Design the seal between an LED panel's clear cover and the metal face under it, on a drone that works in dripping water and dust.

- Cover: 25 × 24 mm, corner radius 2.2 mm. Its underside is a flat rim round a pocket for the board and LED, 21.6 × 21 mm with the corners cut off by 4.4 mm, and 5.2 mm deep.
- Screws: four M1.6 on a 20.6 × 19.6 mm rectangle, through the cover into the metal.
- Inside the seal: a circuit board 21 × 20.4 mm with its corners cut off by 4.2 mm. Do not overlap it.
- The gap between cover and metal should be 0.8 mm when tightened.
- The metal runs at up to 90 °C, beside a bright LED.
- 900 a year.

At 90 °C beside a strong light, silicone is the safe choice, and a clear grade does not darken the panel's edge. I use 1 mm sheet: closing it to 0.8 mm squeezes it by 20 %.

The outline follows the cover, 25 × 24 mm. The opening follows the board with 0.3 mm to spare on each side, 21.6 × 21 mm with cut corners. That leaves a frame 1.5 to 1.7 mm wide along the sides. The cut corners widen it where the four 1.8 mm screw holes pass, so each hole has rubber all round it.

The part is flat, so it is cut straight from sheet and needs no mould.

The part in FreeCAD (millimetres):

```python
"""Lamp gasket."""

import math

import FreeCAD as App
import Part
from FreeCAD import Vector

LAMP_COVER = (25, 24, 6.4)
LAMP_COVER_HOLES = (20.6, 19.6)
LAMP_GASKET_T = 1
LED_BOARD = (21, 20.4, 0.8)
LED_CORNER = 4.2
CLEAR = {1.6: 1.8, 2: 2.4, 2.5: 2.9, 3: 3.4}  # clearance holes
QUADRANTS = ((1, 1), (-1, 1), (-1, -1), (1, -1))


def grid(w, h):
    return [(x * w / 2, y * h / 2) for x in (-1, 1) for y in (-1, 1)]


def outline(corners):
    """A closed sketch through corners (x, y, radius)."""
    points = [Vector(x, y, 0) for x, y, r in corners]
    arcs = []
    for i, (x, y, r) in enumerate(corners):
        p = points[i]
        a = (points[i - 1] - p).normalize()
        b = (points[(i + 1) % len(points)] - p).normalize()
        half = a.getAngle(b) / 2
        start = p + a * (r / math.tan(half))
        middle = p + (a + b).normalize() * (r / math.sin(half) - r)
        end = p + b * (r / math.tan(half))
        arcs.append((start, middle, end))
    edges = []
    for i, (start, middle, end) in enumerate(arcs):
        edges.append(Part.LineSegment(arcs[i - 1][2], start).toShape())
        edges.append(Part.Arc(start, middle, end).toShape())
    return Part.Face(Part.Wire(edges))


def rectangle(w, h, r):
    return [(sx * w / 2, sy * h / 2, r) for sx, sy in QUADRANTS]


def octagon(w, h, corner, r):
    quarter = [(w / 2, h / 2 - corner), (w / 2 - corner, h / 2)]
    return [(sx * x, sy * y, r) for sx, sy in QUADRANTS for x, y in quarter[::sx * sy]]


t = LAMP_GASKET_T

cover = outline(rectangle(*LAMP_COVER[:2], 2.2)).extrude(Vector(0, 0, t))
room = outline(octagon(LED_BOARD[0] + 0.6, LED_BOARD[1] + 0.6, LED_CORNER + 0.2, 2.2)).extrude(Vector(0, 0, t))
holes = [Part.makeCylinder(CLEAR[1.6] / 2, t, Vector(x, y, 0)) for x, y in grid(*LAMP_COVER_HOLES)]

result = cover.cut([room] + holes)
Part.show(result)
```
